This cover closes the lower rear of a guide robot's neck, in front of the user's knees. The neck leans back 19°. Datum: the foot of the sloping plane where front and back covers meet.

- Front cover's width at that plane: 298 mm at the foot, 226 mm at a height of 240 mm, 191 mm at 328 mm. A visible gap of 2 mm is wanted. Seen from above, the front cover's sides spread towards the rear there, by 31° each at the foot, 12° at 240 mm and 7° at 328 mm.
- At 328 mm an upper cover continues the surface. It has a 2.5 mm wall and lies 34 mm behind the plane. The two are joined for good.
- Two supports with M4 threads end 31.5 mm behind the plane, 110 mm up the slope and 27 mm to each side.
- A 40 mm square mast is centred on the plane, and a 4 mm cable runs up beside it, on the left.
- At the foot, the deck's edge lies 77 mm behind the datum and is 375 mm wide.
- Five a year; indoor use, knocks from knees and bags.

The cover narrows from 373 mm at the rear of its foot to 195 mm at the top, and has to reach from the neck back to the deck's edge at its foot. That shape, at five a year, is printed from nylon powder and painted.

Above the flared foot the wall is 2.5 mm, which fills the space between the supports' ends and the outer surface 34 mm behind the plane. Two 4.5 mm holes take the screws. Between mast and wall 11.5 mm remains, and the cable beside the mast stays clear of the wall too. The rear corners have a 14 mm radius higher up.

Near the bottom the back flares out by 39 mm within the last 70 mm of height and ends about 2 mm from the deck's edge, so no deep groove is left there. The hollow follows the outside there too and leaves 3 to 4 mm. If it cut straight across the flare, the foot would be solid nylon, up to 19 mm thick; beside a 2.5 mm wall such a lump cools late and can warp the edge along the deck. At the top a lip, 10 mm high, steps inward by the upper cover's wall plus 0.15 mm of glue. It aligns the two pieces and gives the bond its area.

CAD program (FreeCAD, mm):

```python
"""Neck back. X is forward, Y left, Z up from the floor; the brief's datum is at (224, 0, 340)."""

import math
import FreeCAD as App
import Part
from FreeCAD import Vector

SIDES = (1, -1)  # left, right
CLEAR = {3: 3.4, 4: 4.5, 5: 5.5, 6: 6.6}
SEAM = 2
BOND = 0.15  # glue line
DECK_Z = 340
LEAN = 19
NECK_X = 224
PRINT_T = 2.5
NECK_FRONT = [(340, 149, 341, 31, 0.67), (365, 149, 342, 30, 0.67), (395, 147, 341, 26, 0.68), (440, 140, 333, 22, 0.7), (490, 131, 315, 18, 0.74), (580, 113, 270, 12, 0.85), (680, 93, 216, 6, 0.95), (790, 72, 155, 1, 1.0)]
BACK_DEPTH = 34
FOOT_DROP = 2  # the hollow's flare lies this much lower than the outside's, which leaves a wall of 3 to 4 there
NECK_FOOT = [(340, 39, 2), (351, 35, 2), (359, 32, 3), (364, 25, 7), (371, 9, 12), (385, 2, 14), (410, 0, 14), (790, 0, 14)]  # z, flare behind the back, corner radius
BACK_SPLIT_Z = 668
LAP = 10
RIBS = (110, 400)
RIB_SCREW_Y = 27
SIN, COS = math.sin(math.radians(LEAN)), math.cos(math.radians(LEAN))
NECK_PLANE = App.Placement(Vector(NECK_X, 0, DECK_Z), App.Rotation(Vector(-SIN, 0, COS), Vector(0, -1, 0), Vector(COS, 0, SIN), "ZXY"))  # the seam: X up the neck, Z forward


def polar(r, angle, about=(0, 0)):
    return (about[0] + r * math.cos(math.radians(angle)), about[1] + r * math.sin(math.radians(angle)))


def seam_x(z):
    return NECK_X - (z - DECK_Z) * SIN / COS


def row_at(rows, z):
    """The row at any height, on curves that pass through the given rows and never overshoot them."""
    rates = [[(v - u) / (b[0] - a[0]) for u, v in zip(a, b)] for a, b in zip(rows, rows[1:])]
    slopes = [rates[0], *([2 * p * q / (p + q) if p * q > 0 else 0 for p, q in zip(a, b)] for a, b in zip(rates, rates[1:])), rates[-1]]
    if not rows[0][0] < z < rows[-1][0]:
        k = 0 if z <= rows[0][0] else -1
        return [u + m * (z - rows[k][0]) for u, m in zip(rows[k], slopes[k])]
    k = max(i for i, r in enumerate(rows) if r[0] < z)
    h = rows[k + 1][0] - rows[k][0]
    t = (z - rows[k][0]) / h
    return [(1 + 2 * t) * (1 - t) ** 2 * a + t * (1 - t) ** 2 * h * p + t * t * (3 - 2 * t) * b + t * t * (t - 1) * h * q for a, b, p, q in zip(rows[k], rows[k + 1], slopes[k], slopes[k + 1])]


def back_section(z, inset):
    _, w, _, flank, _ = row_at(NECK_FRONT, z)
    _, flare, r = row_at(NECK_FOOT, z + FOOT_DROP if inset else z)
    if inset:
        r = max(r - inset, 1)
    x, splay = seam_x(z), math.radians(0.88 * flank)
    w, rear, past = w - inset / math.cos(splay), x - flare - (BACK_DEPTH - inset) / COS, 3 + inset
    centre = (rear + r, w + (x - rear - r) * math.tan(splay) - r / math.cos(splay))
    half = [(x + past, w - past * math.tan(splay)), *(polar(r, a, centre) for a in (90 - math.degrees(splay), 135 - math.degrees(splay) / 2, 180))]
    a, b, c, d, e, f, g, h = [Vector(u, v, z) for u, v in half] + [Vector(u, -v, z) for u, v in half[::-1]]
    curves = [Part.LineSegment(a, b), Part.Arc(b, c, d), Part.LineSegment(d, e), Part.Arc(e, f, g), Part.LineSegment(g, h), Part.LineSegment(h, a)]
    return Part.Wire([curve.toShape() for curve in curves])


def back_body(inset, heights):
    return Part.makeLoft([back_section(z, inset) for z in heights], True, True)


def back_screws(u, d, depth):
    """Cutters for the screw holes, from 1 outside the back to the given depth."""
    holes = [Part.makeCylinder(d / 2, depth + 1, Vector(u, side * RIB_SCREW_Y, -BACK_DEPTH - 1)) for side in SIDES]
    return [hole.transformed(NECK_PLANE.toMatrix()) for hole in holes]


heights = [DECK_Z, 351, 356, 359, 362, 365, 371, 377, 385, 395, 410, 425, 440, 490, 580, BACK_SPLIT_Z]
lap, ledge = BACK_SPLIT_Z + LAP, BACK_SPLIT_Z - 3

part = back_body(0, heights).fuse(back_body(PRINT_T + BOND, [BACK_SPLIT_Z, lap]))
part = part.cut(back_body(PRINT_T, [z - FOOT_DROP for z in heights[:-1]] + [ledge]))
part = part.cut(back_body(2 * PRINT_T, [ledge - 1, lap + 1]))

# everything forward of the seam
front = Part.makeBox(700, 600, 100, Vector(-150, -300, -SEAM / 2))
part = part.cut(front.transformed(NECK_PLANE.toMatrix()))

for hole in back_screws(RIBS[0], CLEAR[4], 5):
    part = part.cut(hole)

result = part.removeSplitter()
Part.show(result)
```
